- Turns air pressure, up to 0.7 MPa from either side, into 141 N of push and 127 N of pull on a rod.
- Slides in a steel barrel of 16 H8 bore at up to 500 mm/s, without touching it with bare metal.
- Distances count from its front face. Everything on it, nut included, ends at 24 mm, where the rear stop meets it.
- Two U-cup seals, 11 x 16 x 2.9 mm, one for each direction.
- A brittle ring magnet, 15.2 mm outside, 8.1 mm bore and 5 mm long, with its middle at 13 mm. It mustn't be clamped.
- A plastic guide ring: 15.9 mm outside, 8 mm bore, 3.1 mm long.
- A steel M6 nut, 5.2 mm high.
- The rod: 4.96 mm across, with an M4 end 7 mm long behind its shoulder. No air may pass along it.
- One in each of 2,000 cylinders a year.

Low moving mass helps at the stops, and the field of the magnet mustn't be short-circuited, so I choose aluminium. It is turned from bar; lands, seal grooves and hub come from one chucking and run true to each other.

The lands are 15.4 mm across. The guide ring stands 0.23 mm proud of them even when pressed to one side, so metal stays off the barrel. The head is 10.5 mm long, with two grooves 3.15 mm wide that give the cups a little end play.

Behind it the hub is 7.96 mm across and 8.3 mm long. Magnet and ring together take 8.1 mm. The nut therefore tightens on the hub's end, and the magnet stays free.

The rod enters a 5 mm pilot, 2.5 mm deep, which centres it better than its thread would. The M4 hole behind it is blind, 12 mm deep, so the joint needs no seal of its own.

The model, in build123d:

```python
"""Piston."""

from build123d import *

BORE = 16
BODY_D = 17.2
EDGE = 0.3
SMALL_EDGE = 0.2
M4 = (4, 0.7)
M6 = (6, 1)
RELIEF_W = 1.5
PISTON_D, PISTON_L, PISTON_HEAD_L, PISTON_LAND = 15.4, 24, 10.5, 1.3
PISTON_SEAL, CUP_GROOVE_W = (11, BORE, 2.9), 3.15
WEAR_RING_BORE = 8
WEAR_RING_PLAY = 0.04
PISTON_NUT_L = 5.2
PISTON_STUD_L = 5.1
PISTON_RELIEF_D = 4.7
PISTON_PILOT_L, PISTON_TAPPED, PISTON_DRILLED = 2.5, 10.7, 12
HUB_D, HUB_END = WEAR_RING_BORE - WEAR_RING_PLAY, PISTON_L - PISTON_NUT_L
CUP_GROOVES = (PISTON_LAND, 2 * PISTON_LAND + CUP_GROOVE_W)
ROD_D = 5
UP = (Align.CENTER, Align.CENTER, Align.MIN)


def half_section(corners):
    """The half section of a round piece, from its corners as (diameter, z)."""
    with BuildSketch(Plane.XZ) as section:
        with BuildLine():
            Polyline([(d / 2, z) for d, z in corners], close=True)
        make_face()
    return section.sketch


def solid_section(outline):
    return half_section([(0, outline[0][1]), *outline, (0, outline[-1][1])])


def broken(d, z0, z1, edge=EDGE):
    """The outline of a cylinder with both edges chamfered."""
    return [(d - 2 * edge, z0), (d, z0 + edge), (d, z1 - edge), (d - 2 * edge, z1)]


def core_d(thread):
    return thread[0] - thread[1]


def bore(d, z0, z1):
    with Locations((0, 0, z0)):
        Cylinder(d / 2, z1 - z0, align=UP, mode=Mode.SUBTRACT)


def lead_in(d, z, way, size=EDGE):
    """A chamfer at the mouth z of a bore that runs on along way."""
    revolve(solid_section([(d + 2 * size, z), (d, z + way * size)]), Axis.Z, mode=Mode.SUBTRACT)


def drill_point(d, z, way):
    revolve(half_section([(0, z), (d, z), (0, z + way * 0.3 * d)]), Axis.Z, mode=Mode.SUBTRACT)


def groove(root_d, z0, width):
    revolve(half_section([(root_d, z0), (2 * BODY_D, z0), (2 * BODY_D, z0 + width), (root_d, z0 + width)]), Axis.Z, mode=Mode.SUBTRACT)


PISTON_OUTLINE = [*broken(PISTON_D, 0, PISTON_HEAD_L), (HUB_D, PISTON_HEAD_L), (HUB_D, HUB_END - SMALL_EDGE), (HUB_D - 2 * SMALL_EDGE, HUB_END), (M6[0], HUB_END),
                  (M6[0], HUB_END + PISTON_STUD_L - 0.6), (M6[0] - 1.2, HUB_END + PISTON_STUD_L)]

with BuildPart() as piston:
    revolve(solid_section(PISTON_OUTLINE), Axis.Z)
    for z in CUP_GROOVES:
        groove(PISTON_SEAL[0], z, CUP_GROOVE_W)
    groove(PISTON_RELIEF_D, HUB_END, RELIEF_W)
    bore(ROD_D, 0, PISTON_PILOT_L)
    lead_in(ROD_D, 0, 1)
    bore(M4[0], 0, PISTON_TAPPED)
    bore(core_d(M4), 0, PISTON_DRILLED)
    drill_point(core_d(M4), PISTON_DRILLED, 1)

result = piston.part
```
